- Closes one end of a gear housing: holds the shaft's bearing in place and carries the seal against fibres.
- Datum: the housing's flat side face, on the shaft's axis; outward is positive.
- Housing: 26 through bore. Its front edge is only 18 from the axis, its rear edge 82. Height 52.
- Bearing 6000, outer face at -2.5, with a selected shim ring (19 x 26, about 0.5 thick) in front of it.
- Lip seal 10 x 19 x 7, which must be backed on its outer side.
- Shaft: 10 diameter, up to 420 rpm.
- A brush hub turns outside. Its rim starts at 40 - 35 = 5 from the face; inside it is a recess 46 across, down to 9.5.
- Thrust: about 60 N outward.
- 400 a year.

Seal seat, pilot and clamping face must share one axis, so the cap is turned from 6061 bar. The screw holes are drilled afterwards.

A 25.96 mm pilot enters the housing's bore by 2 mm and presses on the shim, so the shim's thickness alone sets the bearing's position. The flange is 44 mm across and 4 mm thick, and ends 1 mm short of the hub's rim.

The seal needs 7 mm of depth, more than the flange has. A 26 mm boss therefore rises to 8 mm, inside the hub's recess and 1.5 mm from its bottom. A lip with a 13 mm opening backs the seal and clears the shaft.

Three M3 screws on a 35 mm circle hold the thrust. One points to the rear: pointing forward, at 17.5 mm from the axis, it would break out of the housing's front edge at 18 mm. Lead-in chamfers of 0.5 mm help seal and pilot in.

The part in CadQuery (millimetres):

```python
"""Bearing cap."""

import math
import cadquery as cq

EDGE = 0.5  # lead-in chamfer
CLEAR = {3: 3.4, 4: 4.5, 5: 5.5, 6: 6.4, 10: 10.3}
SHAFT_BEARING = (10, 26, 8)
SHAFT_SEAL = (10, 19, 7)
LID_D, LID_T, LID_BOSS, LID_H, LID_PILOT, LID_PCD, LID_EYE = 44, 4, 26, 8, 2, 35, 13
PILOT_PLAY = 0.04
LID_HOLES = [(LID_PCD / 2 * math.cos(math.radians(a)), LID_PCD / 2 * math.sin(math.radians(a))) for a in (0, 120, 240)]


pilot, bore = (SHAFT_BEARING[1] - PILOT_PLAY) / 2, SHAFT_SEAL[1] / 2
cap = (
    cq.Workplane("XZ")
    .polyline([
        (bore + EDGE, -LID_PILOT), (pilot - EDGE, -LID_PILOT), (pilot, EDGE - LID_PILOT), (pilot, 0), (LID_D / 2, 0), (LID_D / 2, LID_T - EDGE),
        (LID_D / 2 - EDGE, LID_T), (LID_BOSS / 2, LID_T), (LID_BOSS / 2, LID_H - EDGE), (LID_BOSS / 2 - EDGE, LID_H), (LID_EYE / 2, LID_H),
        (LID_EYE / 2, SHAFT_SEAL[2]), (bore, SHAFT_SEAL[2]), (bore, EDGE - LID_PILOT),
    ])
    .close()
    .revolve(360, (0, 0), (0, 1))
    .copyWorkplane(cq.Workplane("XY", origin=(0, 0, LID_T)))
    .pushPoints(LID_HOLES)
    .hole(CLEAR[3])
)

result = cap
```
